We need an adjustable mount for the limit switches that end a welding table's tilt; 240 a year. It sits between a fixed pad on the frame and the switch.

The pad is 76 x 50 mm with two M6 threads 54 mm apart along its long side. The switch body is 30 mm wide and 30 deep, and is held by two M4 x 35 screws, 20 mm apart, that pass right through it. Both pairs lie on one line and share a midpoint when the setting is central. The fitter must be able to shift the switch at least 5 mm each way, square to that line, with the M6 screws and their 12 mm washers reachable beside the body. The lever's force is small. Expect grinding dust and some damp.

Slots do the adjusting, so the plate stays flat and one laser program cuts its outline and slots. It is 6 mm S235, 76 x 40 mm, zinc plated against damp.

Two 6.6 mm slots, 54 mm apart, run square to the line of screws. Their centres travel 12 mm, which is 6 each way against the 5 asked. Each slot is 18.6 mm long and leaves 10.7 mm of plate at both ends.

The M4 holes are tapped in the plate itself, because nobody can reach a nut behind it. A 35 mm screw through the 30 mm body has 5 mm left for thread, which the 6 mm plate holds. The M6 washers clear the switch body by 6 mm.

CAD program (build123d, mm):

```python
"""Switch plate."""

from build123d import *

CLEAR = {4: 4.5, 6: 6.6, 8: 9, 10: 11, 12: 13.5, 16: 17.5, 20: 22}
PAD_R = 6
SWITCH_PAD_W = 76
SETTER_L, SETTER_T, SETTER_SCREW, SETTER_SCREWS, SETTER_TRAVEL = 40, 6, 6, 54, 12  # the slotted plate that sets a limit switch
SWITCH_SCREW = 4
SWITCH_SCREWS = 20

with BuildPart() as plate:
    with BuildSketch():
        RectangleRounded(SWITCH_PAD_W, SETTER_L, PAD_R)
        with GridLocations(SETTER_SCREWS, 0, 2, 1):
            SlotCenterToCenter(SETTER_TRAVEL, CLEAR[SETTER_SCREW], rotation=90, mode=Mode.SUBTRACT)
    extrude(amount=-SETTER_T)
    with GridLocations(SWITCH_SCREWS, 0, 2, 1):
        Hole(SWITCH_SCREW / 2)

result = plate.part
```
